All positions are from the lift column's axis.
- Ties two uprights at the top and holds the ball screw's upper bearing.
- Uprights: 155 mm left and right, 180 mm deep, each with M10 threads 70 mm in front and behind. Their spacing is set by the column and varies by a millimetre or two.
- Bearing: hangs 156 mm in front, on four M6 screws on a 49.5 mm square, put in from above.
- Motor bracket: four M6 screws from below, 216 x 56 mm, centred 305 mm in front.
- Roof posts: M4, 150 mm to each side, 155 mm in front and 270 mm behind.
- A sleeve 214 mm square, with a 148 mm wide tail to the rear, rises through it. The frame goes on after the sleeve, from the front.
- Between 188 and 248 mm in front, only 360 mm of width is free.
- Worst load: 15 kN up or down at the bearing.
- 200 a year.

The column already stands when this goes on, so it must be a fork, open to the rear. The gap is 226 mm, 6 mm clear of the sleeve on each side, and the 67 mm wide arms run back to 290 mm to reach the rear posts.

The bearing hangs in front of the uprights, so the arms bend over the front screws. Pushed up with 15 kN, they see 15,000 x 86 mm there. The slots leave 2 x 52 mm of width, and at 15 mm thickness that makes about 330 MPa. S235 would yield; S355 just holds, for a rare crash.

One flat plate, laser cut, has no weld to distort. It is thick enough to tap M6 and M4 directly. The upright screws pass slots with 4 mm of extra length, so the frame takes the uprights as the column has spaced them. In front it narrows to 256 mm, which clears the tight place.

The part in OpenSCAD (millimetres):

```openscad
// Top frame.

$fn = 96;

CLEAR_6 = 6.6;
CLEAR_10 = 11;
UPRIGHT_X = 155;
FRAME_THICK = 15;
FRAME_WIDTH = 360;
FRAME_FRONT = -365;
FRAME_REAR = 290;
FRAME_GAP = 226;
HEAD_SCREWS = [-70, 70];
SCREW_Y = -156;
MOTOR_Y = -305;
HANGER_EAR = 108;
FIXED_SCREWS = 49.5;
INSERT_FRONT = -175;
INSERT_SCREWS = [for (x = [-150, 150], y = [-155, 270]) [x, y]];
SIDES = [-1, 1];

module square_of(width, height) {
    for (x = SIDES, y = SIDES)
        translate([x * width / 2, y * height / 2])
            children();
}

// Rounds the inner corners, then the outer ones.
module fillet(radius) {
    offset(r = radius) offset(delta = -radius)
        offset(r = -radius) offset(delta = radius)
            children();
}

// A tapped hole has its thread's diameter.
module hole(diameter) {
    circle(d = diameter);
}

// A slot along x.
module slot(length, width) {
    hull()
        for (side = SIDES)
            translate([side * (length - width) / 2, 0])
                circle(d = width);
}

module head_screws() {
    for (side = SIDES, y = HEAD_SCREWS)
        translate([side * UPRIGHT_X, y])
            children();
}

module fixed_screws() {
    translate([0, SCREW_Y])
        square_of(FIXED_SCREWS, FIXED_SCREWS)
            children();
}

module hanger_screws() {
    square_of(2 * HANGER_EAR, 56)
        children();
}

module outline() {
    half = FRAME_WIDTH / 2;
    gap = FRAME_GAP / 2;
    nose = HANGER_EAR + 20;
    right = [
        [nose, FRAME_FRONT],
        [nose, MOTOR_Y + 50],
        [half, INSERT_FRONT],
        [half, FRAME_REAR],
        [gap, FRAME_REAR],
        [gap, -gap]
    ];
    left = [for (i = [len(right) - 1 : -1 : 0]) [-right[i][0], right[i][1]]];

    fillet(8)
        polygon(concat(right, left));
}

// Open to the rear, so that it slides on round the column; its top is z = 0.
module top_frame() {
    translate([0, 0, -FRAME_THICK])
        linear_extrude(height = FRAME_THICK)
            difference() {
                outline();
                head_screws() slot(CLEAR_10 + 4, CLEAR_10);  // the uprights keep the spacing that the column gives them
                fixed_screws() hole(CLEAR_6);
                translate([0, MOTOR_Y]) hanger_screws() hole(6);
                for (p = INSERT_SCREWS) translate(p) hole(4);
            }
}

top_frame();
```
